- Upper half of a clamp that presses a crossbar down on two spine rails. Eased, it lets the bar slide through and the clamp slide along the spine.
- Datum: the top of the spine rails, which are 18 mm wide at 31 mm centres.
- The crossbar, 18 mm square, lies on them at right angles. Its slots, 6.4 mm wide, face up and down. Behind 2.5 mm lips they widen to 14.6 mm, and they end at the web, 6 mm deep. That leaves side walls of 1.7 mm.
- Two M4 screws come up between the rails, 15.7 mm either side of the crossbar's centreline, and reach 7.6 mm above the datum. Each pulls 1.5 kN.
- The screws must load the rails, not bottom out on the saddle.
- Room: 52 mm along the crossbar, 50 mm along the spine, 24 mm above the datum.
- Yearly need: 600.

Every cut except the screw holes runs straight along the crossbar, so this is an extrusion in 6061-T6, sawn to 49 mm, then drilled and tapped from below.

The roof lies on the 18 mm bar, and the legs start 0.7 mm above the datum. That gap keeps the full 3 kN on the rails. The bar's slot is 18.3 mm wide, and opens by another 0.3 mm each side over its lowest 6 mm, clear of the bar's lower lips.

Each leg has a 7 x 12 mm hollow above 6.5 mm. Below it remain 5.8 mm of M4 thread, and the screw tip runs out into the hollow.

The 3 mm roof is the critical section. The bar's side walls carry the load about 7.5 mm inward of the screws: 1500 × 7.5 = 11,250 N mm. Under the top groove 2.7 mm remains, 59.5 mm³ of section modulus, so about 190 MPa before the legs lean on the bar. That is below yield, near 240 MPa, but wants a test.

The part in CadQuery (millimetres):

```python
"""Saddle."""

import cadquery as cq

RAIL = 18
SLOT_DEPTH = 6
GROOVE_DEPTH = 0.3  # fine V lines along the outside
SPINE_PITCH = 31
CLAMP_L = 45  # along the spine
CLAMP_PLAY = 0.3
CLAMP_GAP = 0.7  # under the saddle's legs, so that the screws squeeze the rails
CLAMP_SCREW_PITCH = 31.4
SADDLE_W = SPINE_PITCH + RAIL
SADDLE_ROOF = 3
SADDLE_CHAMFER = 2
SADDLE_FLOOR = 6.5
SADDLE_RELIEF = 0.3  # the legs bear on the crossbar's web, clear of its lower lips
SADDLE_VOID_W = 7
SADDLE_VOID_H = 12
SADDLE_TOP_LINES = 16.2
SADDLE_SIDE_LINES = (2.5, 8, 13.5)
EXTRUDED_R = 0.4
M4 = 4


def saddle_body():
    """y = 0 is the top of the spine."""
    top = RAIL + SADDLE_ROOF
    upright = (True, False, True)
    channel = (
        cq.Workplane("XY")
        .box(RAIL + CLAMP_PLAY, RAIL, SADDLE_W, centered=upright)
        .union(
            cq.Workplane("XY").box(
                RAIL + CLAMP_PLAY + 2 * SADDLE_RELIEF, SLOT_DEPTH, SADDLE_W, centered=upright
            )
        )
    )
    voids = (
        cq.Workplane("XY", origin=(0, SADDLE_FLOOR + SADDLE_VOID_H / 2, 0))
        .rarray(CLAMP_SCREW_PITCH, 1, 2, 1)
        .rect(SADDLE_VOID_W, SADDLE_VOID_H)
        .extrude(SADDLE_W / 2, both=True)
        .edges("|Z")
        .fillet(EXTRUDED_R)
    )
    lines = (
        cq.Workplane("XY")
        .pushPoints(
            [(k * SADDLE_TOP_LINES, top) for k in (-1, 0, 1)]
            + [(side * CLAMP_L / 2, y) for side in (-1, 1) for y in SADDLE_SIDE_LINES]
        )
        .polygon(4, 2 * GROOVE_DEPTH)
        .extrude(SADDLE_W / 2, both=True)
    )
    return (
        cq.Workplane("XY", origin=(0, CLAMP_GAP, 0))
        .box(CLAMP_L, top - CLAMP_GAP, SADDLE_W, centered=upright)
        .edges("|Z and >Y")
        .chamfer(SADDLE_CHAMFER)
        .cut(channel)
        .edges("|Z and <Y")
        .fillet(2 * EXTRUDED_R)
        .cut(voids)
        .cut(lines)
    )


screw_holes = (  # tapped M4
    cq.Workplane("XZ")
    .rarray(CLAMP_SCREW_PITCH, 1, 2, 1)
    .circle(M4 / 2)
    .extrude(-(SADDLE_FLOOR + 1))
)
saddle = saddle_body().cut(screw_holes)

result = saddle
```
